This cover keeps spray off the board that shares out a drone's battery current, 90 A in hover. Take the top of the floor plate as z 0 and the board's middle as x, y 0; x points aft.

The board is 104 × 112 mm, its top at z 8.6. Four hexagon pillars, 5.5 mm across flats with M3 threads, stand at (±47, ±51) and end at z 38.6. A sponge strip on the floor is 2 mm high when squeezed.

Leads leave on all four sides through sponge seals 4 mm thick that reach z 38: 90 mm wide ahead, y −49 to 45 behind, and x −23 to 27 at each side. Those are the widths at the top: the ends slope 4°, which makes each seal 5 mm wider at its foot, and ends and top are cut 0.4 mm oversize to press in the cover. The seals are slipped over the plugged-in leads first, and must come free again for repairs. The cover goes in from above, through a window from x −66 to 64.5 and y ±68.5, in a plate at z 50. 2,000 a year.

It is a moulded box, because the lead openings need shaped grooves that sheet metal wouldn't give cheaply. With 90 A inside I choose a flame-retardant PC-ABS, which also insulates.

The walls are 2 mm thick and clear the board by about 2.4 mm. The rim stands on the sponge at z 2 and the roof ends at z 42, so screw heads fit below the upper plate.

Each side has an open-bottomed groove, 4.9 mm wide at its foot and 4.1 mm at the top, that drops over a seal and holds it with no glue. Lips on both faces keep the sponge upright and leave a smaller window for the leads. The groove bulges outward to 63 mm and 67 mm from the middle, still inside the window.

Nobody sees the pillars as the hood goes down, so four short funnels under the roof find their tips, and M3 screws pull it onto the sponge. Each screw needs a nylon sealing washer, 3.1 × 7 × 0.5 mm, under its head, or spray runs through its 3.6 mm hole onto the board. A 4 mm hole in the roof, under a membrane, lets the box breathe without drawing in water.

CAD program (CadQuery, mm):

```python
"""Power hood."""

import math
import cadquery as cq

LEAST_DRAFT, SHUT_DRAFT = 0.6, 4.0
CLEAR = {3: 3.4, 4: 4.5, 5: 5.5, 6: 6.6}
DECK = 3
DECK_Z = 244
FLOOR_Z = DECK_Z + DECK
BOARD, STANDOFF = 1.6, 10
POWER_HOLES = (47, 51)
HOOD_HALF, HOOD_WALL, HOOD_TOP, HOOD_GASKET, SEAL_TOP = (56.5, 60.5), 2, 289, (3, 2), 285  # the gasket free and squeezed
HOOD_ROUND = 6
HOOD_VENT_Y = 30
SEAL_GROOVE = 4.9
SEAL_ROUND = 0.8
SEAL_LIP = 3
PILLAR_HIGH = 30
SEAL_SPANS = {180: (-45, 45), 0: (-49, 45), 90: (-23, 27), -90: (-23, 27)}  # the notch in each wall of the hood
SIDES = (-1, 1)


def tan(degrees):
    return math.tan(math.radians(degrees))


def four_corners(half):
    return [(x * half[0], y * half[1]) for x in SIDES for y in SIDES]


def sharp_edges(piece):
    """The inside corners, where two faces meet at an angle."""
    solid = piece.solids().val()
    found = []
    for edge in solid.Edges():
        faces = edge.ancestors(solid, "Face").Faces()
        if len(faces) != 2:
            continue
        middle = edge.positionAt(0.5)
        a, b = (face.normalAt(middle) for face in faces)
        # beside an inside corner there is material, beside an outside one there is none
        if a.cross(b).Length > 0.1 and solid.isInside(middle + (a - b) * 0.01):
            found.append(edge)
    return found


HUB_TOP, HOOD_RIM = DECK_Z + STANDOFF + BOARD, FLOOR_Z + HOOD_GASKET[1]


def hood_plan(inset):
    x, y = (2 * (half - inset) for half in HOOD_HALF)
    return cq.Sketch().rect(x, y).vertices().fillet(HOOD_ROUND - inset)


def hood_body(inset):
    height = HOOD_TOP - HOOD_RIM
    head = hood_plan(inset + height * tan(LEAST_DRAFT)).moved(cq.Location((0, 0, height)))
    return (
        cq.Workplane("XY", origin=(0, 0, HOOD_RIM - inset))
        .placeSketch(hood_plan(inset), head)
        .loft(ruled=True)
        .faces(">Z")
        .edges()
        .fillet(1.5 * HOOD_WALL - inset)
    )


def notch_outline(way, grow=0.0, below=0.0):
    (start, end), lean = SEAL_SPANS[way], (SEAL_TOP - HOOD_RIM + below) * tan(SHUT_DRAFT)
    return [
        (start - grow - lean, HOOD_RIM - below),
        (end + grow + lean, HOOD_RIM - below),
        (end + grow, SEAL_TOP + grow),
        (start - grow, SEAL_TOP + grow),
    ]


def seal_cowl(way, grow, inner, outer, lean=LEAST_DRAFT):
    """Its outline lies this far outside a seal's pocket, and its two faces this far outside the foot of the hood's wall."""
    along_x = way in (90, -90)
    wall = HOOD_HALF[along_x]
    plane = cq.Workplane("XZ", origin=(0, 100, 0)) if along_x else cq.Workplane("YZ", origin=(-100, 0, 0))
    front = (
        plane.polyline(notch_outline(way, grow, below=float(grow <= 0)))
        .close()
        .extrude(200)
        .faces(">Z")
        .edges("|Y" if along_x else "|X")
        .fillet(3)
    )
    low, high = HOOD_RIM - 2, HOOD_TOP
    near = [wall + inner + (z - HOOD_RIM) * tan(LEAST_DRAFT) for z in (low, high)]
    far = [wall + outer - (z - HOOD_RIM) * tan(lean) for z in (low, high)]
    section = (
        cq.Workplane("XZ", origin=(0, 100, 0))
        .polyline([(near[0], low), (far[0], low), (far[1], high), (near[1], high)])
        .close()
        .extrude(200)
        .rotate((0, 0, 0), (0, 0, 1), way)
    )
    return front.intersect(section)


def hood_notches():
    """Each a groove for a seal's edge, and a smaller window for its leads."""
    return [
        seal_cowl(way, *sizes)
        for way in SEAL_SPANS
        for sizes in (
            (0, 0.05, SEAL_GROOVE),
            (-SEAL_LIP, -HOOD_WALL - 1, SEAL_GROOVE + 2 * HOOD_WALL, SHUT_DRAFT),
        )
    ]


def make_power_hood():
    """It shuts the power board in against the floor plate, whose top is at z = 247 here. Four funnels find the pillars that hold the board."""
    top = HUB_TOP + PILLAR_HIGH
    hood = hood_body(0)
    for way in SEAL_SPANS:
        hood = hood.union(seal_cowl(way, HOOD_WALL, -1.5, SEAL_GROOVE + 1.6))
    for tool in [hood_body(HOOD_WALL), *hood_notches()]:
        hood = hood.cut(tool)
    hood = hood.newObject(sharp_edges(hood)).fillet(SEAL_ROUND)

    funnel = (
        cq.Workplane("XZ")
        .polyline([(0, top), (3.3, top), (4.4, top - 3), (5.2, top - 3), (5.4, HOOD_TOP - 1), (0, HOOD_TOP - 1)])
        .close()
        .revolve(360, (0, 0, 0), (0, 1, 0))
    )
    for x, y in four_corners(POWER_HOLES):
        hood = hood.union(funnel.translate((x, y, 0)))
    # where the funnels meet the underside of the hood's top
    hood = (
        hood.edges("%CIRCLE")
        .filter(lambda e: abs(e.Center().z - (HOOD_TOP - HOOD_WALL)) < 0.01 and e.radius() > 5)
        .fillet(HOOD_WALL / 4)
    )

    return (
        hood.faces(">Z")
        .workplane(origin=(0, 0, HOOD_TOP))
        .pushPoints(four_corners(POWER_HOLES))
        .hole(CLEAR[3] + 0.2, HOOD_TOP - top)
        .faces(">Z")
        .workplane(origin=(0, 0, HOOD_TOP))
        .pushPoints([(0, HOOD_VENT_Y)])
        .hole(4, HOOD_WALL)
    )


result = make_power_hood()
```
